- Idler in a micro servo: takes the drive from the motor's pinion and passes it up to a second wheel. Heights are from the underside of its own wheel.
- Runs on a fixed steel pin 1.2 across. The pin stands in a boss 2.6 across, whose top at 1.25 carries the gear.
- Driven by 9 teeth, module 0.2, shift +0.45, at 4.4 centres, between -0.15 and 0.65.
- Drives 44 teeth, module 0.2, shift -0.45, at 5.4 centres, between 1.95 and 2.65. Pressure angle 20 degrees.
- Lies in a round recess 7.6 across with its floor at -0.15. The next gear on the pin rests on it at 2.85.
- 11 mN m at stall, 8,500 rpm, both ways, greased.
- Gear hobbing in this shop starts at module 0.3. 20,000 a year.

Two toothed rims at module 0.2 are too fine for the shop's hobs, but one mould forms them together with the hollow foot. The gear is metal injection moulded in 42CrMo4, its bore reamed while the teeth centre it, then hardened and ground to height.

The centres fix 35 teeth below and 10 above. The wheel is 0.6 thick and 7.22 across, which clears the recess by 0.19. Its hub is a cup, 2.9 inside and 3.8 outside, that goes over the boss with 0.15 to spare. So the pin keeps its deep seat and the gear adds no height for it.

The 1.21 bore is 1.6 long with its chamfered mouth, from the cup's ceiling to the top. Under the pinion's tooth roots only 0.2 mm of steel is left round it. The wheel's teeth are thinned by 0.055 for backlash, which takes the scatter of sintering.

The model, in CadQuery:

```python
"""First gear. Wheel, cupped hub and the second stage's pinion in one; origin on the wheel's underside. As moulded it has grinding stock on top."""

import math
import cadquery as cq

DECK_Z = 19.9
DECK_BOSS_Z = 19.4


class Stage:
    def __init__(self, module, pinion, wheel, face, shift, dedendum, backlash):
        self.module, self.pinion, self.wheel, self.face = module, pinion, wheel, face
        self.shift, self.dedendum, self.backlash = shift, dedendum, backlash


STAGES = [Stage(0.2, 9, 35, 0.6, 0.45, 1.4, 0.055), Stage(0.2, 10, 44, 0.7, 0.45, 1.4, 0.055),
          Stage(0.3, 9, 27, 1.1, 0.5, 1.25, 0.016), Stage(0.3, 10, 32, 2.3, 0.5, 1.25, 0.012)]
PRESSURE_ANGLE, PINION_ADDENDUM, ROOT_FILLET = 20, 1.4, 0.4  # degrees, and modules
WHEEL_GAP = 0.2
GEAR_BORE, GEAR_MOUTH_D = 1.21, 1.45
CUP_D, CUP_OUTSIDE_D = 2.9, 3.8  # the first gear's hub
FIRST_GEAR_Z, SECOND_GEAR_Z = 18.15, DECK_Z + WHEEL_GAP
THIRD_GEAR_Z = SECOND_GEAR_Z + STAGES[1].face + WHEEL_GAP
FIRST_GEAR_H = THIRD_GEAR_Z - FIRST_GEAR_Z


def polar(radius, angle):
    return radius * math.cos(math.radians(angle)), radius * math.sin(math.radians(angle))


def gear_outline(module, teeth, shift, tip_d, dedendum, thinning):
    """Involute spur gear with filleted roots, one tooth on +x."""
    pressure, step = math.radians(PRESSURE_ANGLE), 360 / teeth
    pitch, tip = module * teeth / 2, tip_d / 2
    base, root = pitch * math.cos(pressure), pitch - module * (dedendum - shift)
    foot = root + module * ROOT_FILLET
    start = base + 0.005
    thickness = module * (math.pi / 2 + 2 * shift * math.tan(pressure)) - thinning

    def involute(r):
        angle = math.acos(base / r)
        return math.tan(angle) - angle

    def half(r):
        return math.degrees(thickness / (2 * pitch) + involute(pitch) - involute(r))

    # the flank runs radially from foot to start, and the fillet touches it at the foot
    fillet = (foot ** 2 - root ** 2) / (2 * root)
    root_start = half(start) + math.degrees(math.atan2(fillet, foot))
    radii = [start + (tip - start) * (k / 6) ** 2 for k in range(7)]

    outline = cq.Workplane("XY").moveTo(*polar(root, root_start - step))
    for k in range(teeth):
        angle = k * step
        rising = [polar(r, angle - half(r)) for r in radii]
        falling = [polar(r, angle + half(r)) for r in reversed(radii)]
        outline = (
            outline
            .threePointArc(polar(root, angle - step / 2), polar(root, angle - root_start))
            .tangentArcPoint(polar(foot, angle - half(start)), relative=False)
            .lineTo(*rising[0])
            .spline(rising[1:], includeCurrent=True)
            .threePointArc(polar(tip, angle), falling[0])
            .spline(falling[1:], includeCurrent=True)
            .lineTo(*polar(foot, angle + half(start)))
            .tangentArcPoint(polar(root, angle + root_start), relative=False)
        )
    return outline.close()


def pinion_tip_d(stage):
    return stage.module * (stage.pinion + 2 * PINION_ADDENDUM)


def wheel_tip_d(stage):
    return stage.module * (stage.wheel + 2 * (1 - stage.shift))


def pinion_outline(stage):
    return gear_outline(stage.module, stage.pinion, stage.shift, pinion_tip_d(stage), stage.dedendum, 0)


def wheel_outline(stage):
    return gear_outline(stage.module, stage.wheel, -stage.shift, wheel_tip_d(stage), stage.dedendum, stage.backlash)


bore = GEAR_BORE
stock = 0

wheel, pinion = wheel_outline(STAGES[0]), pinion_outline(STAGES[1])
cup = DECK_BOSS_Z - FIRST_GEAR_Z
gear = (
    wheel.extrude(STAGES[0].face)
    .union(cq.Workplane("XY").circle(CUP_OUTSIDE_D / 2).extrude(DECK_Z - FIRST_GEAR_Z))
    .union(pinion.extrude(FIRST_GEAR_H + stock))
    .cut(cq.Workplane("XY").circle(CUP_D / 2).extrude(cup))
    # bored from the cup's floor upwards
    .copyWorkplane(cq.Workplane(cq.Plane(origin=(0, 0, cup), xDir=(1, 0, 0), normal=(0, 0, -1))))
    .cskHole(bore, GEAR_MOUTH_D, 90)
)

result = gear
```
